This frame carries the scrubbing roller and squeegee of a floor cleaning robot. Datum: the roller's axis at mid length; x to the left, y to the rear, z up.
- Roller 70 x 440; it slides out to the left, as do the squeegee's lips (tops at z -15).
- Right: a bearing barrel of 28 mm, its flange on the frame's outside at x -224.
- Left: a removable bearing plate lies on the frame at x 224, with 4 mm dowels at (y 40, z 14.5) and (59.5, -7) and a thumb screw at (51, 7.5).
- The squeegee's 5 mm tongues at y 50 reach z -7 and rise by 7; its posts of 8.4 mm stand at x ±150.
- A link bracket 90 mm wide sits at y 80, z 43, with its M4 screws at x ±25.
- A lifting spool at x -78, y 86 has a groove 17 mm across and 3.2 high, from z 40; it enters from behind.
- M4 screws hold the roller's hood under the top at (x ±160, y -12) and (±55, 15), and the motor's plate on it at x -200, y -6 and 54.
- M3 screws on the right hold the bearing's flange at y 0, z ±17, and a belt guard at (y -28, z 21) and (38, 16).
- A spray bar of 10 mm lies between the sides at y 27, z 31. An M6 screw holds it on the left, and the 10 mm head of its plug sits in the right side; its feed comes through the top at x 110.
- 13 N at either end may bend it by 1 mm at most.
- Constantly wet. 2,000 yearly.

One bent channel can hold both bearings in line and stay open below for the roller. I cut it from 3 mm 304 stainless, because it lives in detergent, and bend down the two sides. The spray bar's holes end only 0.9 mm (right) and 2.7 mm (left) below the bends, which would draw them oval, so they are drilled after bending.

From the link bracket to a side is about 177 mm. There 13 N bends the 100 mm wide top by 13 × 177³ / (3 × 193,000 × 225) = 0.55 mm. Sheet of 2 mm would give 1.9 mm, over the limit.

The right side is a full plate with a 28.2 mm bearing hole. The left side is only a leg at the rear: its underside lies at z -14, over the lips, and it is cut away round the roller by 0.3 mm. Slots 5.5 mm wide guide the squeegee's tongues.

At the rear the top runs out into a tongue for the link bracket and a fork 17.5 mm wide, open behind, which slips into the spool's groove.

The model, in build123d:

```python
"""Head frame. Its left side is only a leg for the removable bearing plate, so that the roller and the squeegee's lips slide out past it.

The origin is on the floor under the robot; the roller's axis lies at y -116, z 50.
"""

import math
from build123d import *

DRAFT = 0.6
EDGE_BREAK = 0.3  # brushed on to sheet that is too long for the tumbler
SIDES = (1, -1)
POD_Y = -116
POD_Z = 50
PIN_PRESS = 0.02
ROLLER_Y = POD_Y
ROLLER_Z = POD_Z
ROLLER_D = 70
FRAME_X, FRAME_Y, FRAME_Z, FRAME_T = 224, (-150, -50), 90, 3
FRAME_TOP = FRAME_Z + FRAME_T
THUMB_AT, END_PINS, END_PIN = (-65, 57.5), [(-76, 64.5), (-56.5, 43)], (4, 8)
HOUSING_D = 28
HOUSING_PCD = 34
MOTOR_FEET = [(-200, -122), (-200, -62)]
GUARD_SCREWS = [(-144, 71), (-78, 66)]
HOOD_SCREWS = [(s * x, y) for s in SIDES for x, y in ((160, -128), (55, -101))]
BAR_AT = (-89, 81)
BAR_FEED_X = 110
BAR_SEAT_D = 10.2
SQUEEGEE_Y = -66
SQUEEGEE_POSTS = [(s * 150, SQUEEGEE_Y) for s in SIDES]
SQUEEGEE_POST_D = 8.4
SQUEEGEE_FLOAT = 7
TONGUE_W = 5
TONGUE_TOP = 43
BLADE_Z = (11, 35)
LINK_Y = -36
LINK_SEAT = 44.8
LINK_SCREW_X = 25
LIFT_AT = (-78, -30)
SPOOL_D = 17
CLEAR = {3: 3.4, 4: 4.5, 5: 5.5, 6: 6.6}
NUT_HOLE = {3: 4.5, 4: 5.5, 5: 6.5}  # for press nuts
FAR = 300
X = Vector(1, 0, 0)
Z = Vector(0, 0, 1)


def slope(height, angle=DRAFT):
    return height * math.tan(math.radians(angle))


def grid(at, pitch):
    return sorted({(at[0] + i * pitch[0] / 2, at[1] + j * pitch[1] / 2) for i in SIDES for j in SIDES})


def outline(points):
    """A face through corners (u, v) or (u, v, radius)."""
    edges, ends = [], []
    for k, (u, v, *r) in enumerate(points):
        p = Vector(u, v)
        a, b = ((Vector(*points[(k + way) % len(points)][:2]) - p).normalized() for way in (-1, 1))
        if r and r[0]:
            half = math.radians(a.get_angle(b)) / 2
            run, middle = r[0] / math.tan(half), p + (a + b).normalized() * (r[0] / math.sin(half) - r[0])
            ends.append((p + a * run, p + b * run, Edge.make_three_point_arc(p + a * run, middle, p + b * run)))
        else:
            ends.append((p, p, None))
    for (_, start, arc), (end, _, _) in zip(ends, ends[1:] + ends[:1]):
        edges += [arc] * bool(arc) + ([Edge.make_line(start, end)] if (end - start).length > 1e-6 else [])
    return Face(Wire(edges))


def rect(u0, u1, v0, v1, r=0):
    return [(u0, v0, r), (u1, v0, r), (u1, v1, r), (u0, v1, r)]


def centred(w, h, r=0, at=(0, 0)):
    return rect(at[0] - w / 2, at[0] + w / 2, at[1] - h / 2, at[1] + h / 2, r)


def obround(w, h, at=(0, 0)):
    return centred(w, h, min(w, h) / 2, at)


def prism(plane, points, start, end, draft=0):
    """An outline on a plane, extruded from one level to another; it narrows on the way by the draft."""
    base, way = plane.offset(start), plane.z_dir * math.copysign(1, end - start)
    with BuildPart() as feature:
        extrude(base * outline(points), amount=abs(end - start), dir=way)
    solid = feature.part.solid()
    if draft:
        solid = solid.draft([f for f in solid.faces() if abs(f.normal_at().dot(way)) < 0.5], Plane(base.origin, z_dir=way), draft)
    return solid


def along_x(points, x0, x1, draft=0):
    return prism(Plane.YZ, points, x0, x1, draft)


def along_z(points, z0, z1, draft=0):
    return prism(Plane.XY, points, z0, z1, draft)


def ridges(part, inside=False):
    """The sharp outside edges of a solid, or its sharp inside corners."""
    def sharp(edge):
        at = edge @ 0.5
        normals = [face.normal_at(at) for face, edges in faces if edge in edges]
        return len(normals) == 2 and normals[0].get_angle(normals[1]) > 30 and solid.is_inside(at + (normals[0] - normals[1]) * 0.1) == inside

    solid, faces = part.solid(), [(face, set(face.edges())) for face in part.faces()]
    return part.edges().filter_by(sharp)


def rod(at, way, d, length, draft=0):
    """A round boss or hole from a point; it narrows on the way by the draft."""
    plane = Plane(at, z_dir=way)
    return Solid.make_cone(d / 2, d / 2 - slope(length, draft), length, plane) if draft else Solid.make_cylinder(d / 2, length, plane)


def posts(places, d, z0, z1, draft=0):
    return [rod((x, y, z0), Z * (z1 - z0), d, abs(z1 - z0), draft) for x, y in places]


def fold(plane, path, t, start, end):
    """A strip of sheet along a centre line with square bends, inner radius t."""
    left, right = [], []
    for k, p in enumerate(Vector(*p) for p in path):
        a = (p - Vector(*path[k - 1])).normalized() if k else Vector()
        b = (Vector(*path[k + 1]) - p).normalized() if k < len(path) - 1 else Vector()
        off, turn = Z.cross(a + b) * (t / 2), round(a.cross(b).Z)
        left.append(((p + off).X, (p + off).Y, abs(turn) * (1.5 - turn / 2) * t))
        right.append(((p - off).X, (p - off).Y, abs(turn) * (1.5 + turn / 2) * t))
    return prism(plane, right + left[::-1], start, end)


def cut(*tools):
    add([solid for tool in tools for solid in (tool if isinstance(tool, list) else [tool])], mode=Mode.SUBTRACT)


def keep(tool):
    add(tool, mode=Mode.INTERSECT)


def pair(at, pitch):
    return grid(at, (pitch, 0))


def holes_in_x(places, d, x0, x1):
    return [rod((x0, y, z), X, d, x1 - x0) for y, z in places]


HOUSING_SCREWS = grid((ROLLER_Y, ROLLER_Z), (0, HOUSING_PCD))
LINK_SCREWS = pair((0, LINK_Y), 2 * LINK_SCREW_X)
brushed = True

x, z, (y0, y1), bend = FRAME_X - FRAME_T / 2, FRAME_Z + FRAME_T / 2, FRAME_Y, FRAME_X - 2 * FRAME_T - 3
with BuildPart() as sides:
    add(along_x([(y0, ROLLER_Z - 25, 22), (y1, ROLLER_Z - 25, 4), (y1, 100), (y0, 100)], -FAR, bend))
    add(along_x([(BAR_AT[0] - 8, BLADE_Z[1] + 1), (y1, BLADE_Z[1] + 1, 3), (y1, 100), (BAR_AT[0] - 8, 100)], bend, FAR))
with BuildPart() as frame:
    add(fold(Plane.XZ, [(-x, 0), (-x, z), (x, z), (x, 0)], FRAME_T, -y1, -y0))
    keep(sides.part)
    cut(holes_in_x([(ROLLER_Y, ROLLER_Z)], ROLLER_D + 0.6, 0, FAR))
    cut(along_x(centred(TONGUE_W + 0.5, 2 * (TONGUE_TOP + SQUEEGEE_FLOAT), 0, (SQUEEGEE_Y, 0)), -FAR, FAR))  # guides of the squeegee's tongues
    add(along_z([(LIFT_AT[0] - 21, y1 - 1), (LINK_SEAT + 8, y1 - 1), (LINK_SEAT - 3, LINK_Y + 13, 6), (-LINK_SEAT - 8, LINK_Y + 13), (LIFT_AT[0] + 18, LIFT_AT[1] + 13, 4), (LIFT_AT[0] - 18, LIFT_AT[1] + 13, 4)], FRAME_Z, FRAME_TOP))
    cut(along_z(obround(SPOOL_D + 0.5, 44, (LIFT_AT[0], LIFT_AT[1] + 8)), FRAME_Z, FRAME_TOP))  # this fork runs in the spool's groove
    if brushed:
        chamfer(ridges(frame.part).filter_by(lambda e: abs(e.length - FRAME_T) > 0.001), EDGE_BREAK)
    cut(holes_in_x(END_PINS, END_PIN[0] - PIN_PRESS, 0, FAR), holes_in_x([THUMB_AT], NUT_HOLE[4], 0, FAR))
    cut(holes_in_x([(ROLLER_Y, ROLLER_Z)], HOUSING_D + 0.2, -FAR, 0), holes_in_x(HOUSING_SCREWS + GUARD_SCREWS, 3, -FAR, 0), holes_in_x([BAR_AT], BAR_SEAT_D, -FAR, 0), holes_in_x([BAR_AT], CLEAR[6], 0, FAR))
    cut(posts(HOOD_SCREWS + MOTOR_FEET + LINK_SCREWS, NUT_HOLE[4], FRAME_Z, FRAME_TOP), posts([(BAR_FEED_X, BAR_AT[0])], 10, FRAME_Z, FRAME_TOP))
    cut([along_z(obround(SQUEEGEE_POST_D + 2, SQUEEGEE_POST_D + 0.2, at), FRAME_Z, FRAME_TOP) for at in SQUEEGEE_POSTS])

result = frame.part
```
